On top of a robotic mower, 100,000 a year, one frame holds the lid over the keypad, the stop key and a front light; heights are from the ground and x runs rearward from the rear axle, in mm. It stands in the shell's well at z 228, held from below by 3.9 mm screws at (-302, ±62), (-200, ±115), (-62, ±106) and (40, ±36); a keypad console 122 x 120, centred at x -165, rises through it to z 260, and the light shines forward between z 254.5 and 261.5. The light's strip is held from below by 2.2 mm screws at (-273, ±56), against seats at z 259.8, and its tabs there reach under the outer hinge pins. The lid turns 120° on 5 mm pins at x -262, z 262.5, on two arms 28 wide at y ±27, and takes a 50 N push when open; 6 x 3 magnets at (-90, ±72) hold it shut, and the 46 x 166 key, centred at x -5, moves 4 mm on 7.8 mm posts at y ±58, with 9 mm magnet stems at y ±14 that reach down through the frame to z 246, all in sun and rain.

Sun and rain point to ASA, moulded in colour with 2.5 mm walls. One slide forms the light's window; everything else draws straight up and down.

The lid's tray has its floor at z 259, with an opening 1 mm clear of the console all round. The key's pocket lies at z 257. Two 13 mm bosses hang from it with 8.5 mm bores that guide the key's posts, and two 11 mm holes in its floor clear the magnet stems.

The hinge pins lie in slots in four 3 mm cheeks. The slots are open below, so the pins enter from underneath and the slots need no slide. The light strip's tabs then shut the outer slots and keep the pins in.

The open lid leans on the front roof, which is thin and cut by the hinge openings. A 50 N push at the lid's far edge acts 188 from the pins, and the lid meets the roof only about 15 ahead of them, so the roof takes 50 x 188 / 15, or about 630 N. Four ribs a side under that roof lead this past the outer slots into the tray's wall; the first mouldings must take the push at the far edge before the tool is passed. Eight long bosses reach down to the shell's ledge.

The model, in FreeCAD:

```python
"""Top surround."""

import math
import FreeCAD as App
import Part
from FreeCAD import Vector


def both(points):
    """Each place, and its twin on the other side of the mower."""
    return [(x, side * y) for x, y in points for side in (-1, 1)]


def oblong(x0, x1, y0, y1, r=None):
    return [(x, y) if r is None else (x, y, r) for x, y in ((x0, y0), (x1, y0), (x1, y1), (x0, y1))]


WALL = 3.0  # large mouldings
THIN = 2.5  # trim and small mouldings
DRAFT = 1.0
FAR = 400  # a cut that runs clear of the piece
BIG, SMALL, TINY = 3.9, 2.9, 2.2  # thread-forming screws
PILOT = {BIG: 3.1, SMALL: 2.3, TINY: 1.75}
BOSS = {BIG: 8.4, SMALL: 6.6, TINY: 5.2}
MAGNET = (6, 3)
GLUE_GAP = 0.15
MAGNET_SEAT = MAGNET[0] + GLUE_GAP
SHELL_ROWS = [(-530, 160, 118, 150, 150, 140, 0), (-511, 174, 120, 165, 152, 153, 0.5), (-480, 191.5, 122, 180, 148, 168, 0.5),
              (-440, 208.5, 124, 199.5, 164, 174.5, 1), (-380, 228.5, 125, 222, 191, 178, 3), (-320, 241.5, 124, 236, 208, 178, 5),
              (-250, 250, 124, 245, 213, 176, 7), (-180, 255.5, 124, 249.5, 213, 178, 9), (-110, 259.5, 120, 252.5, 213, 181, 11),
              (-20, 263.5, 110, 257, 200, 204, 9), (45, 265.5, 98, 260, 185, 218, 8.5), (85, 263.5, 90, 258.5, 180, 226, 6), (125, 255, 85, 250, 180, 220, 6)]
SCORE_DEPTH = 0.45
LEDGE_Z = 228  # the well that the surround stands in
SURROUND_SCREWS, SURROUND_PILOTS = [(-302, 62), (-200, 115), (-62, 106), (40, 36)], (16, 29, 32, 33, 6.6)
SURROUND_FOOT = [(-336, 0), (-333, 49), (-318, 92), (-266, 120), (-205, 129), (-107, 122), (-7, 107), (31, 92), (46, 54), (51, 0)]
SURROUND_EDGE = [(-293, 0), (-290, 45), (-280, 81), (-243, 103), (-199, 111), (-108, 106), (-7, 95), (17, 82), (27, 47), (30, 0)]
SURROUND_EDGE_Z = [267, 267, 266, 265, 266, 267.5, 269, 269, 270, 270.5]
CROWN_ROWS = [(-345, 252, 5), (-290, 267, 4.5), (-248, 273, 6.5), (-170, 278, 9.5), (-80, 277, 8), (0, 273, 4), (60, 268, 2)]  # x, height, drop at y = 100
EAVE_PLAN = [(-290, 0), (-287, 45), (-277, 79), (-245, 98), (-215, 104)]
APRON_END_X, STRIP_Z = -236, (254.5, 261.5)
STRIP_SCREWS, STRIP_SEAT_Z = [(-273, 56)], 259.8
LID_PLAN = ([(-248, 0), (-247, 48), (-231, 79), (-189, 91), (-129, 92), (-78, 87)], [(-78, 87), (-74, 0)])
TRAY_Z = 259  # floor under the lid
HINGE = (-262, 262.5)
HINGE_Y = 27
HINGE_PIN = 5
NECK_WIDTH = 28
CHEEK, LID_REST = 3, (-222, 68)
LID_STOP_RIBS = [((-278, 11), (-278, 43)), ((-278, 18), (-261, 56)), ((-271, 43), (-245, 58)), ((-278, 43), (-240, 72))]
LATCH, LATCH_Z = (-90, 72), 268
STOP_X = -5
GRIP_X, GRIP_Y = range(-66, -33, 4), (67, 79, 91)  # fine grooves between the lid and the key
STOP_PLAN = [(-23, -68, 14), (-12, -83, 8), (12, -83, 8), (23, -68, 14), (23, 68, 14), (12, 83, 8), (-12, 83, 8), (-23, 68, 14)]
STOP_FLOOR_Z = 257
STOP_POST_Y = 58
STOP_MAGNET_Y = 14
STOP_POST_Z = 250
CONSOLE = [(-226, -60, 14), (-104, -60, 8), (-104, 60, 8), (-226, 60, 14)]


def tan(degrees):
    return math.tan(math.radians(degrees))


def curvatures(knots, values):
    h = [b - a for a, b in zip(knots, knots[1:])]
    rate = [(b - a) / d for a, b, d in zip(values, values[1:], h)]
    bend = [0.0] * len(knots)
    for _ in range(20):
        for i in range(1, len(knots) - 1):
            bend[i] = (6 * (rate[i] - rate[i - 1]) - h[i - 1] * bend[i - 1] - h[i] * bend[i + 1]) / (2 * (h[i - 1] + h[i]))
    return bend


def through(knots, values, t):
    """The value at t on the natural cubic spline through values at knots."""
    bend = curvatures(knots, values)
    i = max(0, min(len(knots) - 2, sum(k <= t for k in knots) - 1))
    h = knots[i + 1] - knots[i]
    a, b = (knots[i + 1] - t) / h, (t - knots[i]) / h
    return a * values[i] + b * values[i + 1] + ((a ** 3 - a) * bend[i] + (b ** 3 - b) * bend[i + 1]) * h ** 2 / 6


def faired(run, steps=3):
    """Close points on a smooth curve through a run of the right-hand half, square to the centre line where it meets it."""
    if len(run) == 2:
        return list(run)
    twin = [(p[0], -p[1], *p[2:]) for p in run]
    head, tail = twin[:0:-1] * (run[0][1] == 0), twin[-2::-1] * (run[-1][1] == 0)
    whole = head + list(run) + tail
    knots = [0]
    for a, b in zip(whole, whole[1:]):
        knots.append(knots[-1] + math.dist(a[:2], b[:2]))
    own = knots[len(head):len(head) + len(run)]
    places = [a + (b - a) * k / steps for a, b in zip(own, own[1:]) for k in range(steps)] + [own[-1]]
    return [tuple(through(knots, column, t) for column in zip(*whole)) for t in places]


def ring(runs, z=None, out=0.0):
    """A half outline, as runs of points at height z, moved outward by out."""
    runs = [[Vector(p[0], p[1], p[2] if z is None else z) for p in faired(run)] for run in runs]
    return [[p + way * out for p, way in zip(run, ways)] for run, ways in zip(runs, outward(runs))]


def outward(runs):
    """For each point of a half outline, the level move that takes its sides 1 mm outward."""
    points = [p for run in runs for p in run[:-1]] + [runs[-1][-1]]
    sides = [Vector(a.y - b.y, b.x - a.x, 0).normalize() for a, b in zip(points, points[1:])]
    twin = lambda side, p: Vector(side.x, -side.y, 0) if abs(p.y) < 1e-6 else side
    sides = [twin(sides[0], points[0]), *sides, twin(sides[-1], points[-1])]
    ways = [(a + b) / (1 + a.dot(b)) for a, b in zip(sides, sides[1:])]
    starts = [sum(len(run) - 1 for run in runs[:k]) for k in range(len(runs))]
    return [ways[k:k + len(run)] for k, run in zip(starts, runs)]


def ring_wire(runs, like):
    """The whole closed outline of a half one; like gives the spacing, which all rings of a body share."""
    def whole(half):
        flip = lambda run: [Vector(p.x, -p.y, p.z) for p in run[::-1]]
        if len(half) == 1 and abs(half[0][-1].y) < 1e-6:
            k = len(half[0]) * 2 // 3
            half = [half[0][:k + 1], half[0][k:]]
        nose, rest = flip(half[0])[:-1] + half[0], half[1:]
        if rest and abs(rest[-1][-1].y) < 1e-6:
            return [nose, *rest[:-1], rest[-1] + flip(rest[-1])[1:], *(flip(run) for run in rest[-2::-1])]
        return [nose, *rest, [half[-1][-1], flip(half[-1])[0]], *(flip(run) for run in rest[::-1])]
    edges = []
    for run, model in zip(whole(runs), whole(like)):
        if len(run) == 2:
            edges.append(Part.makeLine(*run))
            continue
        lengths = [sum(((b - a).Length for a, b in zip(model[:k], model[1:k + 1])), 0.0) for k in range(len(model))]
        curve = Part.BSplineCurve()
        curve.interpolate(Points=run, Parameters=lengths)
        edges.append(curve.toShape())
    return Part.Wire(edges)


def walled(rings, inset=0.0):
    """The body whose sides run straight from ring to ring, bottom to top, or the room that a wall of inset leaves in it."""
    moved = [[list(run) for run in r] for r in rings]
    for k, r in enumerate(rings):
        for i, ways in enumerate(outward(r)):
            for j, way in enumerate(ways):
                level = Vector(way).normalize()
                rises = [b[i][j] - a[i][j] for a, b in zip(rings, rings[1:])][max(k - 1, 0):k + 1]
                faces = [Vector(v.z, -v.dot(level), 0).normalize() for v in rises]
                mitre = Vector(1 / faces[0].x, 0, 0) if len(faces) == 1 else (faces[0] + faces[1]) / (1 + faces[0].dot(faces[1]))
                moved[k][i][j] = moved[k][i][j] - (way * mitre.x + Vector(0, 0, mitre.y)) * inset
    return Part.makeLoft([ring_wire(r, rings[0]) for r in moved], True, True)


def upright(runs, z0, z1, draft, inset=0.0, at=None):
    """A drafted body on a smooth outline that is true at height at; a positive draft narrows upward."""
    at = z0 if at is None else at
    return walled([ring(runs, z, (at - z) * tan(draft) - inset) for z in (z0, z1)])


def under(surface, us, vs, inset, way):
    """All that lies behind a smooth surface (u, v -> point), or behind a wall of inset under it."""
    def point(u, v):
        here = surface(u, v)
        normal = (surface(u + 0.01, v) - here).cross(surface(u, v + 0.01) - here).normalize()
        return here + normal * (math.copysign(1, normal.dot(way)) * inset)
    skin = Part.BSplineSurface()
    skin.approximate([[point(u, v) for v in vs] for u in us], 1, 3, 2, 0.05, ParamType="ChordLength")
    return skin.toShape().extrude(way)


def rounded(corners, inset=0.0):
    """A closed outline through corners (u, v, radius), moved inward by inset."""
    points = [Vector(c[0], c[1], 0) for c in corners]
    turn = math.copysign(1, sum(a.cross(b).z for a, b in zip(points, points[1:] + points[:1])))
    bends = []
    for k, (c, p) in enumerate(zip(corners, points)):
        a, b = (p - points[k - 1]).normalize(), (points[(k + 1) % len(points)] - p).normalize()
        bend = math.copysign(1, a.cross(b).z)
        left = Vector(-a.y - b.y, a.x + b.x, 0) / (1 + a.dot(b))
        p = p + left * (inset * turn)
        r = max(c[2] - inset * turn * bend, 0.3) if len(c) > 2 else 0
        back = r * abs(a.cross(b).z) / (1 + a.dot(b))
        bends.append((p - a * back, p + (left - Vector(left).normalize()) * (r * bend), p + b * back))
    edges = []
    for (start, middle, end), following in zip(bends, bends[1:] + bends[:1]):
        if (start - end).Length > 1e-6:
            edges.append(Part.Arc(start, middle, end).toShape())
        edges.append(Part.makeLine(end, following[0]))
    return Part.Wire(edges)


def block(corners, z0, z1, draft=0.0, inset=0.0):
    """A body on an outline that is true at z0, and narrows toward z1 by the draft."""
    if not draft:
        return Part.Face(rounded(corners, inset).translated(Vector(0, 0, z0))).extrude(Vector(0, 0, z1 - z0))
    return Part.makeLoft([rounded(corners, inset + abs(z - z0) * tan(draft)).translated(Vector(0, 0, z)) for z in (z0, z1)], True, True)


def box(x0, x1, y0, y1, z0, z1):
    return Part.makeBox(x1 - x0, y1 - y0, z1 - z0, Vector(x0, y0, z0))


def sideways(profile, inset=0.0, y=(-FAR, FAR)):
    """A side profile (x, z, radius), drawn across the mower."""
    return block(profile, -y[1], -y[0], inset=inset).rotated(Vector(0, 0, 0), Vector(1, 0, 0), 90)


def lengthways(profile, x0, x1, draft=0.0, inset=0.0):
    """A cross profile (y, z, radius), drawn along the mower."""
    return block(profile, x0, x1, draft, inset).rotated(Vector(0, 0, 0), Vector(1, 1, 1), 120)


def peg(at, z0, z1, d, draft=0.0):
    """A round body on z, d across at z0, that narrows toward z1 by the draft."""
    length = abs(z1 - z0)
    body = Part.makeCone(d / 2, d / 2 - length * tan(draft), length) if draft else Part.makeCylinder(d / 2, length)
    turn = App.Rotation(Vector(0, 0, 1), math.degrees(math.atan2(0.8, 0.6))) * App.Rotation(Vector(1, 0, 0), 0 if z1 > z0 else 180)
    body.Placement = App.Placement(Vector(at[0], at[1], z0), turn)
    return body


def boss(at, seat, root, screw):
    """A screw boss from its seat to the wall that carries it."""
    return peg(at, seat, root, BOSS[screw], -0.6)


def pilot(at, seat, floor, screw):
    """The cored hole of a thread-forming screw."""
    return peg(at, seat, floor, PILOT[screw], 0.55)


def rib(a, b, z0, z1, thick=2.0):
    """A drafted rib from a to b, thick at its root z0."""
    across = Vector(a[1] - b[1], b[0] - a[0], 0).normalize() * (thick / 2)
    return block([(p[0] + s * across.x, p[1] + s * across.y) for p, s in ((a, 1), (b, 1), (b, -1), (a, -1))], z0, z1, 0.6)


def score(points):
    """A fine V groove along points on a surface that looks up."""
    sections = []
    for p, a, b in zip(points, points[:1] + points, points[1:] + points[-1:]):
        across = Vector(a.y - b.y, b.x - a.x, 0).normalize() * 2
        corners = [p - Vector(0, 0, SCORE_DEPTH), p + across + Vector(0, 0, 1.2), p - across + Vector(0, 0, 1.2)]
        sections.append(Part.Wire([Part.makeLine(c, d) for c, d in zip(corners, corners[1:] + corners[:1])]))
    return Part.makeLoft(sections, True, False, False, 8)


def twins(shape):
    """A feature of the right side, and its mirror image."""
    return [shape, shape.mirror(Vector(0, 0, 0), Vector(0, 1, 0))]


def shell_z(x, y):
    """Height of the shell's top: a crown, and a flank that falls away from a soft crease."""
    xs, *columns = zip(*SHELL_ROWS)
    centre, crease_y, crease_z, edge_y, edge_z, bulge = (through(xs, column, x) for column in columns)
    t = (abs(y) - crease_y) / (edge_y - crease_y)
    crown = centre - (centre - crease_z) * (abs(y) / crease_y) ** 2.3
    flank = crease_z + (edge_z - crease_z) * t + 4 * bulge * (t if t < 0 else t * (1 - t) if t < 1 else 1 - t)
    return min(crown, flank) - max(6 - abs(crown - flank), 0) ** 3 / 216


def crown_z(x, y):
    xs, heights, drops = zip(*CROWN_ROWS)
    return through(xs, heights, x) - through(xs, drops, x) * (y / 100) ** 2


def crown(inset=0.0):
    return under(lambda x, y: Vector(x, y, crown_z(x, y)), range(-345, 61, 27), range(-140, 141, 35), inset, Vector(0, 0, -120))


def eave(inset=0.0):
    return upright([EAVE_PLAN], 220, 300, 3, inset, at=STRIP_Z[1])


def surround_body(inset=0.0):
    foot = ring([SURROUND_FOOT], 0, -0.3)[0]
    foot = [Vector(p.x, p.y, shell_z(p.x, p.y) + 0.8) for p in foot]
    edge = ring([[(*p, z) for p, z in zip(SURROUND_EDGE, SURROUND_EDGE_Z)]])[0]
    past = [a + (b - a) * 1.45 for a, b in zip(foot, edge)]
    level = lambda points, z, out: [[Vector(p.x, p.y, z) + way * out for p, way in zip(points, outward([points])[0])]]
    body = walled([level(foot, 215 - inset, 0.55), [foot], [past], level(past, 305, -1)], inset).common(crown(inset))
    rim = [a + (b - a) * -0.25 + Vector(0, 0, 3.2) for a, b in zip(foot, edge)]
    apron = walled([level(rim, 205, 1), [[Vector(p.x, p.y, f.z - 0.8) for p, f in zip(rim, foot)]], level(past, STRIP_Z[0] + 3, 0)])
    scoop = box(-360, APRON_END_X + inset, -150, 150, 225, 295).cut([apron.translated(Vector(0, 0, -1.08 * inset)), eave(inset)])
    return body.cut(scoop)


def lid_pocket(inset=0.0):
    """The tray under the lid and the finger ramp behind it, or with a negative inset the outside of their walls."""
    ramp = sideways([(-90, 264.5), (-62, 264.5), (-34, 275), (-34, 295), (-90, 295)], inset)
    finger = block(oblong(-100, -30, -62, 62, 6), 255, 290, -8, inset).common(ramp)
    plan = [[(x - 1.3 * (x < -240), y) for x, y in run] for run in LID_PLAN]  # room for the lid's front edge to swing
    return upright(plan, TRAY_Z + inset, 292, -DRAFT, inset - 0.8, at=270).fuse(finger)


def stop_pocket(inset=0.0):
    return block([(STOP_X + x, y, r) for x, y, r in STOP_PLAN], STOP_FLOOR_Z + inset, 290, -DRAFT, inset - 0.6)


def strip_window():
    return lengthways(oblong(-130, 130, *STRIP_Z), APRON_END_X - 3, -330, -0.6).cut(eave(THIN + 1.5))


def surround_hem():
    return sideways([(-360, 232), (-260, 233.5), (70, 256), (70, 200), (-360, 200)])


def cheek_places():
    """The ribs in whose slots the hinge pins lie, one at each side of a hinge arm."""
    return [arm + side * (NECK_WIDTH / 2 + 0.5 + CHEEK / 2) for arm in (-HINGE_Y, HINGE_Y) for side in (-1, 1)]


def neck_way():
    """The opening through which the right hinge arm swings."""
    hx, way = HINGE[0], NECK_WIDTH / 2 + 0.9
    return block(oblong(hx + 7, hx + 38, HINGE_Y - way, HINGE_Y + way), TRAY_Z - 4, crown_z(hx + 9, HINGE_Y + way) - THIN - 0.3, 0.6)


(hx, hz), r = HINGE, HINGE_PIN / 2 + 0.15
feet = [(at, LEDGE_Z, BIG) for at in both(SURROUND_SCREWS)] + [(at, STRIP_SEAT_Z, TINY) for at in both(STRIP_SCREWS)]
posts = both([(STOP_X, STOP_POST_Y)])

cheeks = [block(oblong(hx - 17, hx + 11, y - CHEEK / 2, y + CHEEK / 2), STRIP_SEAT_Z + 0.6, 280, -0.6) for y in cheek_places()]
ribs = [part for a, b in LID_STOP_RIBS for part in twins(rib(a, b, 272, STRIP_SEAT_Z + 0.6, 2.7))]
bosses = [boss(at, z, 285, screw) for at, z, screw in feet]
room = surround_body(THIN).cut([lid_pocket(-THIN), stop_pocket(-THIN)] + cheeks + ribs + bosses).fuse(surround_hem().cut(bosses))
surround = surround_body().cut(room)

grooves = [groove for x in GRIP_X for groove in twins(score([Vector(x, y, crown_z(x, y)) for y in GRIP_Y]))]
surround = surround.cut([lid_pocket(), stop_pocket()] + grooves)

surround = surround.fuse(
    [peg(at, STOP_FLOOR_Z - 1, STOP_POST_Z, 13, DRAFT) for at in posts]
    + [peg(at, TRAY_Z - 1, LATCH_Z, 10, DRAFT) for at in both([LATCH])]
    + [rib((x, y - 5), (x, y + 5), TRAY_Z - 1, crown_z(x, abs(y) + 5) - WALL - 0.3, 2.2) for x, y in both([LID_REST])]
).removeSplitter()

slot = [(hx - r - 0.1, STRIP_SEAT_Z), (hx + r + 0.1, STRIP_SEAT_Z), (hx + r, hz + r, r - 0.1), (hx - r, hz + r, r - 0.1)]
depths = [deep for deep in SURROUND_PILOTS for _ in 'LR']
surround = surround.cut(
    [strip_window(), block(CONSOLE, TRAY_Z + 1, TRAY_Z - 4, DRAFT, -1)]
    + twins(neck_way())
    + [sideways(slot, y=(y - CHEEK / 2 - 0.6, y + CHEEK / 2 + 0.6)) for y in cheek_places()]
    + [peg(at, STOP_POST_Z - 1, STOP_FLOOR_Z + 1, 8.5, -0.5) for at in posts]
    + [peg(at, STOP_FLOOR_Z + 1, STOP_FLOOR_Z - 4, 11) for at in both([(STOP_X, STOP_MAGNET_Y)])]
    + [peg(at, LATCH_Z, LATCH_Z - MAGNET[1], MAGNET_SEAT) for at in both([LATCH])]
    + [peg(at, TRAY_Z - 4, 263, 5.4, DRAFT) for at in both([LATCH])]
    + [pilot(at, z, z + depth, screw) for (at, z, screw), depth in zip(feet, depths)]
)

result = surround
Part.show(result)
```
